This is the rigid centre of a small edge brush that turns under a robot vacuum at 160 rpm. Three soft arms, 4.8 mm wide and 3.6 mm thick, leave it at 120° with their undersides 8 mm above the floor. They will be moulded into it afterwards.

Heights are from the floor. The vertical drive shaft ends in a 5 mm square from z 8.5 to 15, with an M3 thread up its centre. An M3 × 8 screw with a head 5.6 mm across and 2.4 mm high comes from below. Above, a fixed collar with a 26.5 mm bore starts at z 14.2.

Torque is 0.03 N m, or 0.1 N m when the brush catches. Nothing may hang lower than z 3. Hair and wet dust are normal, and owners replace the brush themselves. 200,000 a year.

Drive has to pass from a 5 mm square into three soft arms. I use an injection-moulded PP cup, 23 mm across, which is tough and unharmed by wet dust.

A square socket, 5.05 mm wide at its floor and drafted to 5.17 mm at its mouth, takes the shaft over its full 6.5 mm. The boss round it is 11 mm across at its foot and 10.8 mm at its top, leaving 1.9 mm at the socket's corners below and 1.7 mm at the mouth for the 0.1 N m jam load.

Round the boss runs an open groove from radius 5.5 to 9.3 mm, with its floor at z 8. Three 4.8 mm slots lead out through the wall. The soft material fills the lower 3.6 mm of the groove as one ring, so the arms are keyed in and can't pull out singly. The groove is open above, where only the bond keeps the ring from lifting, so the soft material must be a TPE grade made to bond to PP.

The screw head sits in a 6.5 mm recess under a 1.6 mm floor, flush with the rounded underside at z 4.5. The cup's rim rises to z 14.5, 0.3 mm into the collar, which makes the way in a little harder for hair. It doesn't shut hair out: a gap of 1.75 mm stays round the rim, and each slot is open for 2.9 mm above its arm. Owners will have to take the brush off now and then to clear the shaft.

The part in FreeCAD (millimetres):

```python
"""Brush hub."""

import math
import FreeCAD as App
import Part
from FreeCAD import Vector

DRAFT = 0.55


def rect(x0, x1, y0, y1, z, grow=0):
    x0, x1, y0, y1 = x0 - grow, x1 + grow, y0 - grow, y1 + grow
    return Part.makePolygon([Vector(x0, y0, z), Vector(x1, y0, z), Vector(x1, y1, z), Vector(x0, y1, z), Vector(x0, y0, z)])


def prism(x0, x1, y0, y1, start, end, draft=DRAFT):
    """The rectangle drawn up from start to end, narrowing by the draft."""
    grow = -(end - start) * math.tan(math.radians(draft))
    return Part.makeLoft([rect(x0, x1, y0, y1, start), rect(x0, x1, y0, y1, end, grow)], True, True)


def turned(points, corner, r):
    """A profile of (radius, z) revolved about z, with its second corner rounded."""
    points = [Vector(x, 0, z) for x, z in points]
    here = points[corner]
    a = (points[corner - 1] - here).normalize()
    b = (points[corner + 1] - here).normalize()
    half = a.getAngle(b) / 2
    reach = r / math.tan(half)
    start, end = here + a * reach, here + b * reach
    middle = here + (a + b).normalize() * (r / math.sin(half) - r)
    arc = Part.Arc(start, middle, end).toShape()
    before = Part.makePolygon(points[:corner] + [start])
    after = Part.makePolygon([end] + points[corner + 1:] + [points[0]])
    profile = Part.Face(Part.Wire(before.Edges + [arc] + after.Edges))
    return profile.revolve(Vector(0, 0, 0), Vector(0, 0, 1), 360)


SQUARE, BRUSH_SEAT = 5, 8.5
HUB_SEAT, HUB_RING, ARM_WIDE = 8, (5.5, 9.3), 4.8  # the soft arms are moulded into the rigid hub
HUB_CUP = [(0, 4.5), (11.4, 4.5), (11.5, 14.5)]
HUB_ROUND = 7


def make_brush_hub():
    inner, outer = HUB_RING
    hub = turned([*HUB_CUP, (outer + 0.2, 14.5), (outer, HUB_SEAT), (inner, HUB_SEAT), (inner - 0.1, 15), (0, 15)], 1, HUB_ROUND)
    slot = prism(outer - 1.5, 13, -ARM_WIDE / 2, ARM_WIDE / 2, HUB_SEAT, 15, -DRAFT)
    for angle in range(0, 360, 120):
        hub = hub.cut(slot.rotated(Vector(0, 0, 0), Vector(0, 0, 1), angle))
    half = (SQUARE + 0.05) / 2
    hub = hub.cut(prism(-half, half, -half, half, BRUSH_SEAT, 15, -DRAFT))
    deep = BRUSH_SEAT - 1.6 - 4.5
    hub = hub.cut(Part.makeCone(6.5 / 2, 6.5 / 2 - deep * math.tan(math.radians(1)), deep, Vector(0, 0, 4.5)))
    hub = hub.cut(Part.makeCylinder(3.2 / 2, BRUSH_SEAT - 4.5, Vector(0, 0, 4.5)))
    return hub.removeSplitter()


result = make_brush_hub()
Part.show(result)
```
